We want the encoder on a plate of its own, so that another encoder never means another bearing bracket. The datum is the bracket's rear face; positions are from the shaft's axis, seen from the shaft end, x right and y up.

From that face a round hub, 49.97 mm across, stands out 8 mm. It centres the plate, and at least 3 mm of it must remain to centre the encoder's carrier. The bracket has M3 threads on a 67 mm circle at 0°, 120° and 240° for this plate. Four more at (44, 28.3) and each quarter turn take the cover's screws. M5 heads, 8.5 mm across, stand at (28.6, 44) and each quarter turn.

The carrier needs three M3 threads on a 63 mm circle at 60°, 180° and 300°; its ears reach 35.5 mm from the axis. The cover has an 80 mm bore, an open tower, 35 mm wide and 60 mm high inside (41 mm and 64.5 mm outside), and an open foot, 35 mm wide and 47 mm deep inside; the plate must close all three. Both joints must keep out water to IP67. We need 10,000 a year.

A flat plate with a raised ring suits die-casting in A380, with both faces turned afterwards. It is 4.5 mm thick, which leaves 3.5 mm of the hub for the carrier.

The 50 mm H7 bore locates on the hub. The outline follows the cover's flange: a 94 mm round, arms to the cover's screws and the tower at the top. It is cut back round the four M5 heads and clears them by more than 1 mm.

On the bracket's side a groove 1.15 mm deep takes an O-ring 76 × 1.5 mm, squeezed by 23%. It lies outside both circles of M3 holes, so these need no seals of their own. On the other side a ring 79.4 mm across and 2 mm high centres the cover with about 0.3 mm of room a side. Its 75 mm bore clears the carrier's ears by 2 mm. The turned land outside the ring is the gasket's seat.

The carrier's threads go right through the plate, for full use of its thickness.

CAD program (CadQuery, mm):

```python
"""Adapter plate."""

import math
import cadquery as cq

SIDE = 100
ARM = 33  # from the shaft's axis to an arm's edge, on the side of the cover's screw
STOCK = 0.5  # left on a cast face that is machined
DRAFT = 1
LEAD_IN = 0.5
CLEAR = {3: 3.4, 4: 4.5, 5: 5.5}
CORD, GROOVE_W, GROOVE_DEPTH = 1.5, 2.1, 1.15  # O-rings
ADAPTER_T = 4.5
TOWER_W, TOWER_TOP, ARM_SHORT, PLATE_ROUND_D = 41, 65.5, 22.5, 94
COVER_SCREW_AT = (44, 28.3)
REAR_HUB_D = 50
ADAPTER_PCD = 67
ADAPTER_RING_ID = 76
COVER_PILOT_D, COVER_PILOT_ID, COVER_PILOT_H = 79.4, 75, 2
EAR_PCD = 63


def polar(r, degrees):
    return r * math.cos(math.radians(degrees)), r * math.sin(math.radians(degrees))


def turned(point, degrees):
    c, s = polar(1, degrees)
    return point[0] * c - point[1] * s, point[0] * s + point[1] * c


def circle_of(d, count, start=0):
    return [polar(d / 2, start + 360 * k / count) for k in range(count)]


COVER_HOLES = [turned(COVER_SCREW_AT, a) for a in range(0, 360, 90)]
ADAPTER_HOLES = circle_of(ADAPTER_PCD, 3)
EAR_HOLES = circle_of(EAR_PCD, 3)
CARRIER_HOLES = [(-x, y) for x, y in EAR_HOLES]


def plate_outline():
    """The round, its four arms and the tower; each arm stops short on the side where an M5 head stands."""
    sketch = cq.Sketch().circle(PLATE_ROUND_D / 2)
    for angle in range(0, 360, 90):
        short = 0 if angle == 90 else ARM_SHORT  # the tower covers that side of its arm
        arm = [(0, -short), (SIDE / 2, -short), (SIDE / 2, ARM), (0, ARM), (0, -short)]
        sketch = sketch.polygon([turned(p, angle) for p in arm]).clean()
    sketch = sketch.push([(0, TOWER_TOP / 2)]).rect(TOWER_W, TOWER_TOP).reset().clean()
    return sketch.vertices().fillet(2).reset()


def cast_adapter_plate():
    """z = 0 is the bracket's face; z points to the shaft end, so the plate lies at negative z."""
    return (
        cq.Workplane("XY", origin=(0, 0, -STOCK))
        .placeSketch(plate_outline())
        .extrude(ADAPTER_T + 2 * STOCK, taper=DRAFT)
        .mirror("XY")
    )


top = -ADAPTER_T - COVER_PILOT_H
groove = ADAPTER_RING_ID + CORD

# both faces machined to thickness
machined = cq.Workplane("XY").box(2 * SIDE, 2 * SIDE, ADAPTER_T, centered=(True, True, False)).translate((0, 0, -ADAPTER_T))

pilot = (
    cq.Workplane("XY", origin=(0, 0, top))
    .circle(COVER_PILOT_D / 2)
    .extrude(COVER_PILOT_H)
    .faces("<Z")
    .chamfer(LEAD_IN)
    .faces("<Z")
    .workplane(origin=(0, 0, 0))
    .hole(COVER_PILOT_ID)
)

plate = (
    cast_adapter_plate()
    .intersect(machined)
    .union(pilot)
    .faces(">Z")
    .workplane(origin=(0, 0, 0))
    .cskHole(REAR_HUB_D, REAR_HUB_D + 2 * LEAD_IN, 90)
    .faces(">Z")
    .workplane(origin=(0, 0, 0))
    .pushPoints(COVER_HOLES + ADAPTER_HOLES)
    .hole(CLEAR[3])
    .faces(">Z")
    .workplane(origin=(0, 0, 0))
    .pushPoints(CARRIER_HOLES)
    .hole(3)
)

ring_groove = (
    cq.Workplane("XY")
    .circle((groove + GROOVE_W) / 2)
    .circle((groove - GROOVE_W) / 2)
    .extrude(-GROOVE_DEPTH)
)

result = plate.cut(ring_groove)
```
